A laser scanner looks out through a slot round a robot's base. Below the slot, the open top of the lower bay must be closed so that nobody sees in and nothing shines back. Datum: the robot's axis, and a support level on which the piece rests.

It fits inside a round shell of 219.5 mm inner radius. At the front the shell has a flat that leans back 9 degrees; its inside is 210 mm from the axis at the support level. The scanner's head, 54 mm across, stands 143 mm ahead of the axis and is taken out forward with its mount. Four 20 mm posts pass through, 135 mm to the side and 85 mm fore and aft. A 50 mm duct passes 168 mm behind.

M4 threads lie at 200 mm radius, 56 and 124 degrees to each side of the front, and 197 mm behind, 27 mm to each side. One of these supports may push inward with 60 N. Make 200 a year.

A flat sheet is enough. I take 3 mm matt black ABS, laser cut: it is dark right through, so a scratch does not glint at the scanner, and it needs no coating.

The disc has a radius of 219 mm, 0.5 mm inside the shell. Its front is cut straight at 209 mm, to suit the leaning flat at the liner's top face, where that is nearest.

For the scanner there is a 57 mm wide notch open to the front, not a round hole. That leaves 1.5 mm each side of the head and lets it leave forward with the liner in place. But ahead of the head the notch stays open, 57 mm wide and 39 mm long, and there one sees down into the bay. The liner cannot close this itself, since the head needs the way out. I therefore ask the designer of the scanner's mount for a cover of the same 3 mm black sheet, level with the liner and held from below, so that the liner still goes on from above. The cover is 55 mm wide, which leaves 1 mm on each side, and 38 mm long in the middle, from the liner's front edge to 1 mm from the head. It is hollowed to 28 mm radius round the head and leaves with the mount. Without that cover the bay is not closed. Posts and duct pass with 1 mm all round.

Six 5.5 mm holes take the M4 screws, with room for the supports' tolerances. The 60 N from one support presses on 4 × 3 mm at its screw, 5 MPa, which ABS bears easily.

CAD program (CadQuery, mm):

```python
"""Slot liner."""

import math
import cadquery as cq

post_d = 20
post_spots = [(sx * 135, sy * 85) for sx in (-1, 1) for sy in (-1, 1)]
duct_y = 168
duct_d = 50
shell_r = 222.5
wall = 3
facet_z, facet_lean = 190, 9
liner_t, liner_z, liner_r, liner_screw_r = 3, 250, 219, 200
bracket_bearings = (-56, 56, -124, 124)
lidar_y = -143
lidar_head = (54, 33)
panel_lip_nuts = [(-27, 197), (27, 197)]


def tan(angle):
    return math.tan(math.radians(angle))


def around(r, bearing):
    return r * math.sin(math.radians(bearing)), -r * math.cos(math.radians(bearing))


def circle_of(r, bearings):
    return [around(r, a) for a in bearings]


liner_holes = circle_of(liner_screw_r, bracket_bearings) + panel_lip_nuts


def make_slot_liner():
    chord = shell_r - (liner_z + liner_t - facet_z) * tan(facet_lean) - wall - 0.5
    half_chord = math.sqrt(liner_r**2 - chord**2)
    liner = (
        cq.Workplane("XY")
        .moveTo(half_chord, -chord)
        .threePointArc((0, liner_r), (-half_chord, -chord))
        .close()
        .extrude(liner_t)
    )
    # the lidar leaves to the front, with its bracket and the cover asked of it, 55 wide
    slot_w = lidar_head[0] + 3
    lidar_slot = (
        cq.Workplane("XY")
        .center(0, -liner_r)
        .slot2D(2 * (lidar_y + liner_r) + slot_w, slot_w, 90)
        .extrude(liner_t)
    )
    liner = liner.cut(lidar_slot)
    for spots, d in ((post_spots, post_d + 2), ([(0, duct_y)], duct_d + 2), (liner_holes, 5.5)):
        liner = liner.faces(">Z").workplane(origin=(0, 0, 0)).pushPoints(spots).hole(d)
    return liner


result = make_slot_liner()
```
